- Stands between the two seats of a lunar rover and carries the hand controller and two stop buttons for both occupants.
- Datum: x back from the front axle, y from the middle plane, z up from the deck.
- The deck has M5 nuts at x 85 and 475, y ±50, and a 30 mm cable hole at x 280, y 0.
- Controls sit at z 254. The controller is at x 200, y 0, with M5 screws at y ±50 and a cable below.
- The buttons have 22 mm necks, at x 330, y −35 and x 400, y 35. They reach 47 mm down and are tightened from below.
- The seats begin at y ±90.
- A suited person may lean on it with 400 N.
- Two a year.

The controls need a table at one height with free access beneath, so I fold a single strip of 3 mm 5052-H32 into a bridge. Its sides stay open, and the button rings and plugs can be reached from either side before the seats are fitted.

The strip is 150 mm wide, which leaves 15 mm to each seat. The top spans x 110 to 450. Each leg ends in a 45 mm foot turned outward, so its screws can be driven from above.

Three 22.3 mm holes serve the buttons and the controller's cable. Two 6.4 mm holes take pressed nuts for the controller.

For strength I treat the top as free at its ends. With 400 N at the first button hole the moment is 31 N m and the stress about 164 MPa, just over the guaranteed yield of about 160 MPa (193 is typical). The bent corners take up a third of that moment, even with the feet taken as hinges. This leaves 21 N m and about 109 MPa, so the strip holds.

Square edges and corners could cut the suit of a person who leans on the strip or passes it. So all its outer edges are rounded to a radius of 1.4 mm from both faces, which leaves only 0.2 mm of flat between them, and the four corners of the feet to 10 mm.

The part in CadQuery (millimetres):

```python
"""Console. Here z counts from the vehicle's zero level, and the deck's top lies at z = 946."""

import cadquery as cq

PANEL = 3
DECK = 4
CLEAR = {3: 3.4, 4: 4.5, 5: 5.5, 6: 6.6, 8: 9, 10: 11, 12: 13.5}
CLINCH = {5: (6.4, 8.7, 2), 6: (8.7, 11, 4), 8: (10.5, 12.7, 5.5)}  # self-clinching nuts: hole, body, height
M5_NUT = CLINCH[5][0]
BEND_RADIUS = {2: 2, 3: 4, 4: 5, 6: 8}
FRAME_TOP = 942
DECK_Z = FRAME_TOP + DECK
UNIT_EAR = 20
CONSOLE_W, CONSOLE_Z, CONSOLE_X = 150, 1200, (110, 450)
FOOT_CORNER, EDGE_ROUND = 10, 1.4  # no square edge may meet a suit; the sheet is rounded from both faces
CONSOLE_SCREWS = [(x, y) for x in (CONSOLE_X[0] - 25, CONSOLE_X[1] + 25) for y in (-50, 50)]
JOYSTICK, JOYSTICK_BOX = (200, 0), (80, 80, 40)
STOP_HOLE = 22.3
CAB_STOPS = [(330, -35), (400, 35)]

# The seats of the joystick's two screws
JOYSTICK_FEET = [(JOYSTICK[0], JOYSTICK[1] + s * (JOYSTICK_BOX[0] + UNIT_EAR) / 2) for s in (-1, 1)]

(x0, x1), foot = CONSOLE_X, DECK_Z + PANEL
inner = BEND_RADIUS[PANEL]
outer = inner + PANEL

# The folded section, with its bends
console = (
    cq.Workplane("XZ")
    .moveTo(x0 - 45, foot)
    .lineTo(x0 - inner, foot)
    .tangentArcPoint((x0, foot + inner), relative=False)
    .lineTo(x0, CONSOLE_Z - outer)
    .tangentArcPoint((x0 + outer, CONSOLE_Z), relative=False)
    .lineTo(x1 - outer, CONSOLE_Z)
    .tangentArcPoint((x1, CONSOLE_Z - outer), relative=False)
    .lineTo(x1, foot + inner)
    .tangentArcPoint((x1 + inner, foot), relative=False)
    .lineTo(x1 + 45, foot)
    .lineTo(x1 + 45, DECK_Z)
    .lineTo(x1 + inner, DECK_Z)
    .tangentArcPoint((x1 - PANEL, foot + inner), relative=False)
    .lineTo(x1 - PANEL, CONSOLE_Z - outer)
    .tangentArcPoint((x1 - outer, CONSOLE_Z - PANEL), relative=False)
    .lineTo(x0 + outer, CONSOLE_Z - PANEL)
    .tangentArcPoint((x0 + PANEL, CONSOLE_Z - outer), relative=False)
    .lineTo(x0 + PANEL, foot + inner)
    .tangentArcPoint((x0 - inner, DECK_Z), relative=False)
    .lineTo(x0 - 45, DECK_Z)
    .close()
    .extrude(CONSOLE_W / 2, both=True)
)

console = console.edges("|Z and (<X or >X)").fillet(FOOT_CORNER)
console = console.edges("|X").fillet(EDGE_ROUND)  # it runs on round the bends and the feet's ends

# All holes are drilled from above
console = (
    console.faces(">Z")
    .workplane(origin=(0, 0, CONSOLE_Z))
    .tag("top")
    .pushPoints(CONSOLE_SCREWS)
    .hole(CLEAR[5])
    .workplaneFromTagged("top")
    .pushPoints(JOYSTICK_FEET)
    .hole(M5_NUT)
    .workplaneFromTagged("top")
    .pushPoints([JOYSTICK, *CAB_STOPS])
    .hole(STOP_HOLE)
)

result = console
```
